Please design the protective earth conductor for a busway with a 570 mm housing. It works only in a fault and needs the equivalent of half a phase's 229 mm² of copper.

Take x across and y along from the housing's middle. The bar lies on a channel's bare aluminium web, its face at x = -13.25, pressed by the insulated stack. The web has 6.6 mm bonding holes at mid-height, y = ±245. From 2 to 13 mm beyond the housing, the stack's collar swells 1 mm into the bar's straight path.

Joint packs take a blade 2 x 58 mm at x = -36.5, reaching 102 mm beyond the housing, bare for the last 45. An earth tab 2 x 40 mm, with 3.5 mm corners, joins at y = 36, reaching 10 mm below the top edge without standing proud. Indoors; 3,000 a year.

At the blade's 2 x 58 mm, copper with round edges gives 115 mm², just over half a phase. Aluminium of that size, with 1.6 times the resistance, would count as only 72. So it's drawn copper flat, bent, milled, reamed and tinned.

The middle runs straight, flat on the channel. At each end the bar first leans out by 1 mm, to follow the collar. It then steps out to the blade, 24.25 mm in all.

The tab is as thick as the bar, so a lap would stand 2 mm proud. Instead a slot 40.2 x 10 mm goes right through, and the foot is butt welded in it and dressed flush. The weld's three sides give about 110 mm², more than the tab's own 80.

Two 6 mm holes at y = ±245 take self-clinching studs. Their heads sink flush, so nothing presses into the stack's insulation.

The model, in build123d:

```python
"""Earth bar. Here x = 0 is the middle of its straight run, which lies at x = -12.25 from the housing's middle; z = 0 is mid-height."""

from build123d import *

LENGTH = 570
STUD_Y = 245
BAR_T, EARTH_T, BAR_H = 4, 2, 58
OVERHANG = 102
BLADE_PITCH = 15
FAN_FROM, FAN_TO, FAN_R = 16, 43, 8  # the bends' corners, from the housing's end
WRAP_T, BINDING_T = 0.5, 0.75
JOINT_T = 1
COLLAR_FROM = 2
COLLAR_TO = 13
COLLAR_T = 2.5
PAD_SET = 0.75
ROW_Y = 36
TAB_T = 2.5
TAB_W = 40
TAB_LAP, SEAT_R, SEAT_PLAY = 10, 3.5, 0.1  # the tab's foot lies flush in a slot through the bar, which locates it along the bar and in height
M6 = 6
END_Y = LENGTH / 2
WRAPPED_T = BAR_T + 2 * WRAP_T
LEAF_T = JOINT_T - WRAP_T
STACK_PITCH = WRAPPED_T + LEAF_T
STACK_W = 3 * STACK_PITCH + WRAPPED_T
STACK_X = EARTH_T / 2  # the middle of the four live bars
SIDE_X = (STACK_W + EARTH_T) / 2 + BINDING_T + PAD_SET
EARTH_X = EARTH_T / 2 - SIDE_X
EARTH_BLADE_X = STACK_X - 2.5 * BLADE_PITCH
EARTH_STEP = EARTH_BLADE_X - EARTH_X
LIVE_EXIT, EARTH_EXIT = [(0, FAN_FROM)], [(0, COLLAR_FROM), (BINDING_T + PAD_SET - COLLAR_T, COLLAR_TO)]  # the earth bar follows the collar
SEAT_L = TAB_W + 2 * SEAT_PLAY


def fan_corners(step, reach, exit_bends=LIVE_EXIT):
    """A bar runs straight through the housing, and steps aside to its blade at each end."""
    half = [(x, END_Y + y) for x, y in (*exit_bends, (step, FAN_TO), (step, reach))]
    return [(x, -y) for x, y in reversed(half)] + half


def fan_path(step, reach, exit_bends=LIVE_EXIT):
    with BuildLine() as path:
        FilletPolyline(*fan_corners(step, reach, exit_bends), radius=FAN_R)
    return path.wire()


def bar(step, tab_y, thick=BAR_T, exit_bends=LIVE_EXIT):
    """Flat copper with full round edges, and a seat for its tab's foot in the outward face; in the earth bar it goes right through."""
    path = fan_path(step, OVERHANG, exit_bends)
    with BuildPart() as flat:
        with BuildSketch(Plane.XZ.offset(END_Y + OVERHANG)), Locations((step, 0)):
            SlotOverall(BAR_H, thick, rotation=90)
        sweep(path=path)
        with BuildSketch(Plane.YZ.offset(-thick / 2)), Locations((tab_y, BAR_H / 2)):
            RectangleRounded(SEAT_L, 2 * TAB_LAP, SEAT_R)
        extrude(amount=TAB_T, both=True, mode=Mode.SUBTRACT)
    return flat.part


plain = bar(EARTH_STEP, ROW_Y, EARTH_T, EARTH_EXIT)
with BuildPart() as earth:
    add(plain)
    with Locations(Plane.YZ), Locations((-STUD_Y, 0), (STUD_Y, 0)):
        Hole(M6 / 2)

result = earth.part
```
